A bundle of control cables, about 11 mm thick, runs front to back under the right shoulder of our laser cutter's hood. It hangs from the underside of a 1.5 mm steel sheet, warm and out of sight, for the life of the machine. Give the fitter something to tie it to.

Positions are from the cabinet's front. The keypad's body ends at 268 mm and a bulkhead stands at 1,186 mm. The bundle needs a tie at least every 150 mm between about 350 and 1,100 mm. Ties are up to 5 mm wide and 1.5 mm thick. There is 15 mm of height under the sheet before the bundle itself.

Expect a tug of 50 N on any tie while the cables are being pulled in. The hood is welded steel, powder-coated afterwards. 300 a year.

Glued tie mounts would hang from the sheet and be loaded in peel, in warm air. A rail welded to the sheet can't drop off, so I use a flat strip on edge: S235, 3 mm thick and 8 mm high, laser-cut and coated together with the hood.

Its upper edge has seven notches, 8 mm wide and 3 mm deep. Once the rail is welded on, the sheet closes each notch into a window, and a 5 x 1.5 mm tie threads through. The tie can't slide along the rail.

The notches are 126 mm apart, from 350 to 1,106 mm, inside the 150 mm limit. The rail runs 15 mm past the end ones and is 786 mm long. Between notches, 118 mm of edge touches the sheet, ample for short stitch welds.

Under each notch 5 mm of height remains, far more than a 50 N tug needs.

The part in OpenSCAD (millimetres):

```openscad
// Tie rail.

$fn = 96;

TIE_RAIL_H = 8;
TIE_RAIL_YS = [for (y = [350 : 126 : 1106]) y];
TIE_RAIL_T = 3;
TIE_RAIL_END = 15;  // from the outer notches' centres to the rail's ends
NOTCH_W = 8;
NOTCH_DEPTH = 3;
eps = 0.01;

module tie_rail() {  // on edge under the right shoulder; the loom's ties pass through its notches
    y0 = TIE_RAIL_YS[0] - TIE_RAIL_END;
    y1 = TIE_RAIL_YS[len(TIE_RAIL_YS) - 1] + TIE_RAIL_END;

    difference() {
        translate([-TIE_RAIL_T / 2, y0, -TIE_RAIL_H])
            cube([TIE_RAIL_T, y1 - y0, TIE_RAIL_H]);
        for (y = TIE_RAIL_YS)
            translate([0, y, 0])
                cube([TIE_RAIL_T + 2 * eps, NOTCH_W, 2 * NOTCH_DEPTH], center = true);
    }
}

tie_rail();
```
